- Clamps the hollow crossbar of a glass fork to a robot's wrist, from inside the bar.
- Datum: wrist axis and the bar's inner floor.
- Bar: inside 203.2 mm wide and 50.8 mm high, floor 6.35 mm thick. The bracket must slide in from the bar's end.
- Wrist flange under the floor: eight M10 x 40 screws on a 90 mm circle, with 20 mm deep threads, put in from above.
- Two 8 x 30 mm pins, 90 mm apart along the bar, are pressed into the bracket and stand 8 mm out below the floor.
- A 25 mm cable tube ends on the axis, 12 mm above the floor. Its 8 mm cable leaves toward the bar's rear.
- Load: 820 N m of tilt from the fork.
- Every gram rides on the arm. 60 a year.

Screws straight through a 6.35 mm wall would load it only under their heads. A solid block inside the bar spreads the clamping, so I mill it from 6061-T6 plate in two set-ups: 260 x 190 x 50 mm, which slides in with 0.8 mm to spare in height.

The tilt pulls the worst screw with 4 x 820/(8 x 0.09) = 4.6 kN. The heads sit in counterbores on 20 mm of metal, so an M10 x 40 reaches 13.6 mm into the wrist's threads.

The pin holes are 7.98 mm for a press fit. They are blind and 16.15 mm deep, which leaves 0.5 mm over the pins. A 25.1 mm bore takes the tube with a gap for adhesive, and a 13.5 mm slot leads the cable to the rear above a 12 mm floor.

Two pockets outside the screw circle go down to the same floor and save about 1.7 kg.

CAD program (OpenSCAD, mm):

```openscad
// Wrist bracket.

$fn = 96;
eps = 0.01;

PIN_L = 30;
PIN_ROOM = 0.5;
PIN_BORE = 7.98;
CLEAR = 11;
SPOT = 18;  // counterbores and spot faces
WRIST_GEAR_CIRCLE = 90;
WRIST_GEAR_N = 8;
BAR_T = 6.35;
TUBE_BEARING_D = 25;
WRIST_BLOCK = [260, 190, 50];
BLOCK_FLOOR = 12;
BLOCK_POCKET = [52, 160, 12];
BLOCK_POCKET_XS = [-92, 92];
CABLE_WAY = 13.5;
WRIST_PIN_PROUD = 8;  // two pins stand out of the crossbar, into the wrist reducer

w = WRIST_BLOCK[0];
d = WRIST_BLOCK[1];
h = WRIST_BLOCK[2];
corner_r = 12;
screw_seat = 20;
pin_depth = PIN_L - WRIST_PIN_PROUD - BAR_T + PIN_ROOM;

module rounded_rectangle(size, r) {
    offset(r = r)
        offset(delta = -r)
            square(size, center = true);
}

// Clearance hole from the face under the head, which is sunk into the piece.
module bolt_hole() {
    translate([0, 0, -eps])
        cylinder(d = CLEAR, h = h + 2 * eps);
    translate([0, 0, screw_seat])
        cylinder(d = SPOT, h = h - screw_seat + eps);
}

difference() {
    linear_extrude(h)
        rounded_rectangle([w, d], corner_r);

    translate([0, 0, -eps])
        cylinder(d = TUBE_BEARING_D + 0.1, h = h + 2 * eps);

    // cable way to the bar's rear
    translate([-CABLE_WAY / 2, 0, BLOCK_FLOOR])
        cube([CABLE_WAY, d, h - BLOCK_FLOOR + eps]);

    for (x = BLOCK_POCKET_XS)
        translate([x, 0, BLOCK_FLOOR])
            linear_extrude(h - BLOCK_FLOOR + eps)
                rounded_rectangle([BLOCK_POCKET[0], BLOCK_POCKET[1]], BLOCK_POCKET[2]);

    for (k = [0 : WRIST_GEAR_N - 1])
        rotate([0, 0, 360 * (k + 0.5) / WRIST_GEAR_N])
            translate([WRIST_GEAR_CIRCLE / 2, 0, 0])
                bolt_hole();

    for (side = [-1, 1])
        translate([side * WRIST_GEAR_CIRCLE / 2, 0, -eps])
            cylinder(d = PIN_BORE, h = pin_depth + eps);
}
```
